A servo's motor spins this shaft at 18,700 rpm with up to 4.7 mN m, and its front end drives a 33-tooth wheel of module 0.3 and profile shift -0.4 on 6.15 mm centres, at a ratio of 4.125. Heights count from the motor's underside: rear ball bearing 0 to 1.2 mm, ring magnet 3.1 to 13.1, spacer to 13.7, front ball bearing to 15.7, with 1.5 mm bores (the magnet's 1.52, as it is glued on), and the wheel from 17.15 to 18.35. The bores for motor and wheel are machined from opposite sides of the case, so their distance varies more than usual; 2,000 shafts are needed a year.

The ratio calls for 8 teeth, whose roots lie on 1.89 mm. A separate pinion on a 1.5 mm shaft would have 0.2 mm of metal under its teeth, so I cut the teeth on the shaft itself. Stainless 420 can be hardened for the teeth and then ground for the bearings.

Behind the pinion, a collar of 1.85 mm ends at 15.7. Front bearing, spacer and magnet slide on from the tail and stop against it in that order. The journal is 1.492 mm, an easy fit, so no force passes through the balls during assembly. The tail has no shoulder and floats in the rear bearing, so no error in length can clamp the two bearings against each other.

The teeth run from 16.7 to 18.55 mm and overlap the wheel at both sides. They are thinned by 0.04 mm, to stay free when the two bores come out close together.

The part in CadQuery (millimetres):

```python
"""Rotor shaft. The motor pinion is cut on it. Front bearing, spacer and magnet stop against its collar; its tail floats in the rear bearing, so that no length can clamp the balls."""

import math
import cadquery as cq

MODULE = 0.3
PRESSURE_ANGLE, SHIFT, TOPPING = 20, 0.4, 0.04  # pinions are shifted out and topped, wheels shifted in
MOTOR_BACKLASH = 0.04  # the motor's pocket and the arbor's seat come from two set-ups
MOTOR_TEETH = 8
RING_SLIP = 0.008  # the inner rings slide on, so that no force passes through the balls and their raceways keep their size
FRONT_BEARING = (1.5, 4.0, 2.0, 5.0, 0.6)
MOTOR_L = 15.0
CAN_FRONT_T = 0.7
MOTOR_LEAD_IN = 0.3
ROTOR_SHAFT_Z, ROTOR_COLLAR_D, MOTOR_PINION_Z, MOTOR_PINION_W = -0.1, 1.85, 16.7, 1.85
FRONT_BEARING_Z = MOTOR_L - CAN_FRONT_T - FRONT_BEARING[4]


def polar(radius, degrees):
    return radius * math.cos(math.radians(degrees)), radius * math.sin(math.radians(degrees))


def turned(*points):
    """Round piece from the (diameter, z) points of its half section, revolved about Z."""
    return cq.Workplane("XZ").polyline([(d / 2, z) for d, z in points]).close().revolve(360, (0, 0, 0), (0, 1, 0))


def tip_diameter(teeth, shift):
    return MODULE * (teeth + 2 + 2 * shift) - (2 * TOPPING if shift > 0 else 0)


def gear(z, width, teeth, shift, backlash):
    """Involute spur gear with a tooth on +X."""
    angle, pitch_r = math.radians(PRESSURE_ANGLE), MODULE * teeth / 2
    base_r, root_r, tip_r = pitch_r * math.cos(angle), pitch_r - MODULE * (1.25 - shift), tip_diameter(teeth, shift) / 2
    thickness = MODULE * (math.pi / 2 + 2 * shift * math.tan(angle)) - backlash
    step = 360 / teeth

    def flank(r, side, tooth):
        roll = math.acos(min(1, base_r / r))
        half = math.degrees(thickness / (2 * pitch_r) + math.tan(angle) - angle - math.tan(roll) + roll)
        return polar(r, tooth * step + side * half)

    middle_r = (base_r + tip_r) / 2
    outline = cq.Workplane("XY").workplane(offset=z).moveTo(*flank(root_r, -1, 0))
    for tooth in range(teeth):
        outline = (
            outline.lineTo(*flank(base_r, -1, tooth))
            .threePointArc(flank(middle_r, -1, tooth), flank(tip_r, -1, tooth))
            .threePointArc(polar(tip_r, tooth * step), flank(tip_r, 1, tooth))
            .threePointArc(flank(middle_r, 1, tooth), flank(base_r, 1, tooth))
            .lineTo(*flank(root_r, 1, tooth))
            .threePointArc(polar(root_r, (tooth + 0.5) * step), flank(root_r, -1, tooth + 1))
        )
    return outline.close().extrude(width)


journal, shoulder, top = FRONT_BEARING[0] - RING_SLIP, FRONT_BEARING_Z + FRONT_BEARING[2], MOTOR_PINION_Z + MOTOR_PINION_W
shaft = turned((0, ROTOR_SHAFT_Z), (journal - 2 * MOTOR_LEAD_IN, ROTOR_SHAFT_Z), (journal, ROTOR_SHAFT_Z + MOTOR_LEAD_IN), (journal, shoulder),
               (ROTOR_COLLAR_D, shoulder), (ROTOR_COLLAR_D, top), (0, top))
shaft = shaft.union(gear(MOTOR_PINION_Z, MOTOR_PINION_W, MOTOR_TEETH, SHIFT, MOTOR_BACKLASH))

result = shaft
```
